Under the ceiling of a dark camera chamber, a filter slider changes the glass in front of the lens. It needs a track to hang in. Measure x from the centreline and y back from the chamber's front plate.

- Slider: 151 x 90 x 10 mm, at x −34 to 117 and y 78 to 168, its top rubbing on the ceiling. It shifts 56 mm to the left, and must neither bind nor drop.
- Lens axis at (0, 135); the slider's openings are 44 mm and must not be narrowed.
- A sprung 2.5 mm ball in the slider's underside, at (28, 119) before the shift, presses down with 4 to 9 N. It must click at both ends of the travel.
- The ceiling has M4 threads at x −75 and 90, y 67 and 179.
- Load with slider, ball and the hand on its lever: 15 N.
- The chamber's walls are at x ±120.
- No bright surfaces.
- 1,500 a year.

A slider that rubs on the ceiling needs only a shallow trough below it. I bend one from 1.21 mm steel as a hat section, laser cut and powder coated black so that it does not reflect into the lens.

The trough is 91 mm wide and 10.6 mm deep inside. That gives the slider 0.5 mm at each side and 0.6 mm in height, and the sprung ball takes up the height by pushing the slider against the ceiling, wherever the ball has floor under it. The guide runs from x −92 to 119, so it supports the slider over its whole travel with 2 mm to spare at each end.

Two 1.9 mm holes, 56 mm apart, are the click positions. The 2.5 mm ball sinks 0.44 mm into them and cannot fall through. A 44 mm opening lies on the lens axis.

As drawn, the guide fails between the clicks. The ball runs along y 119, 16 mm from the lens axis, and the opening's radius is 22 mm, so for 2 x √(22² − 16²) = 30 mm of the travel the ball hangs in the opening: the slider drops from the ceiling, and the ball catches on the edge on its way out. Before the guide is made, both holes, and the ball in the slider with them, must move to y 110, where the ball's path passes 3 mm clear of the opening.

The load is small: 15 x 91/4 = 341 N mm across the section beside the opening, 167 x 1.21²/6 = 41 mm³, is 8 MPa. Flanges of 16 mm take the four screws.

CAD program (build123d, mm):

```python
"""Slider guide."""

from build123d import *

CUT = Mode.SUBTRACT
T = 1.21
LAP = 16
ROOF = 740
LENS_Y = 135
LENS_OPENING = 44
SLIDER_X, SLIDER_Y, SLIDER_T, SHIFT, SLIDER_PLAY = (-34, 117), (78, 168), 10, 56, 0.6
DETENT_AT = (28, 119)
SLIDER_Z = ROOF - SLIDER_T


def outline(points, grow=0):
    """A face through corners (x, y, radius); a point without a radius is the middle of an arc."""
    if sum(p[0] * q[1] - p[1] * q[0] for p, q in zip(points, points[1:] + points[:1])) < 0:
        points = points[:1] + points[:0:-1]
    ring = points + points[:1]
    wire = Wire([Edge.make_line(p[:2], q[:2]) if len(q) == 3 else Edge.make_three_point_arc(p[:2], q, ring[k + 2][:2])
                 for k, (p, q) in enumerate(zip(ring, ring[1:])) if len(p) == 3])
    face = Face(wire.offset_2d(grow, Kind.INTERSECTION) if grow else wire)
    for x, y, r in (p for p in points if len(p) == 3 and p[2]):
        face = face.fillet_2d(r + grow, [face.vertices().sort_by_distance((x, y, 0))[0]])
    return face


def slab(points, z0, z1, plane=Plane.XY, grow=0):
    return Solid.extrude(plane.offset(z0) * outline(points, grow), plane.z_dir * (z1 - z0))


def holes(places, d, long=16):
    return [p * Solid.make_cylinder(d / 2, long, Plane.XY.offset(-long / 2)) for p in places]


def strip(path, z0, z1, plane, t=T):
    """Sheet bent along a path, with the metal on its left, from z0 to z1 across."""
    ways = [(Vector(q) - Vector(p)).normalized() for p, q in zip(path, path[1:])]
    near, far = [], []
    for p, a, b in zip(path, ways[:1] + ways, ways + ways[-1:]):
        turn, out = a.cross(b).Z, Vector(p) + Vector(0, 0, 1).cross(a + b) * t / (1 + a.dot(b))
        near.append((*p, 0 if a is b else 2 * t if turn > 0 else t))
        far.append((out.X, out.Y, 0 if a is b else t if turn > 0 else 2 * t))
    return slab(near + far[::-1], z0, z1, plane)


def sheet(parts, *cuts):
    """One blank: its panels and flanges, less the openings and holes."""
    with BuildPart() as part:
        add(parts)
        for cut in cuts:
            add(cut, mode=CUT)
    return part.part


def clear(*names, d=4.5):
    return holes([p for name in names for p in PLACES[name]], d, 14)


P = PLACES = {name: [Pos()] for name in ("Plinth", "Socket panel", "Deck", "Front plate", "Right wall", "Left wall", "Roof", "Back plate", "Slider guide", "Mast", "Camera arm",
                                         "Camera channel", "Door plate", "Tray", "Drawer plate", "Cover", "Reflector", "UV glass", "Glass frame", "Glass pad", "Glass joint",
                                         "Sill rail", "Jamb plate", "Stay", "Stay bracket", "Front bead", "Rear bead", "Floor bead")}

y0, y1, floor = SLIDER_Y[0] - 0.5, SLIDER_Y[1] + 0.5, SLIDER_Z - SLIDER_PLAY
path = [(y0 - LAP - T, ROOF - T), (y0 - T, ROOF - T), (y0 - T, floor - T), (y1 + T, floor - T), (y1 + T, ROOF - T), (y1 + LAP + T, ROOF - T)]

result = sheet(strip(path, SLIDER_X[0] - SHIFT - 2, SLIDER_X[1] + 2, Plane.YZ), clear("Guide screw"), holes([Pos(0, LENS_Y, floor)], LENS_OPENING),
             holes([Pos(DETENT_AT[0] - x, DETENT_AT[1], floor) for x in (0, SHIFT)], 1.9))  # the ball's two seats
```
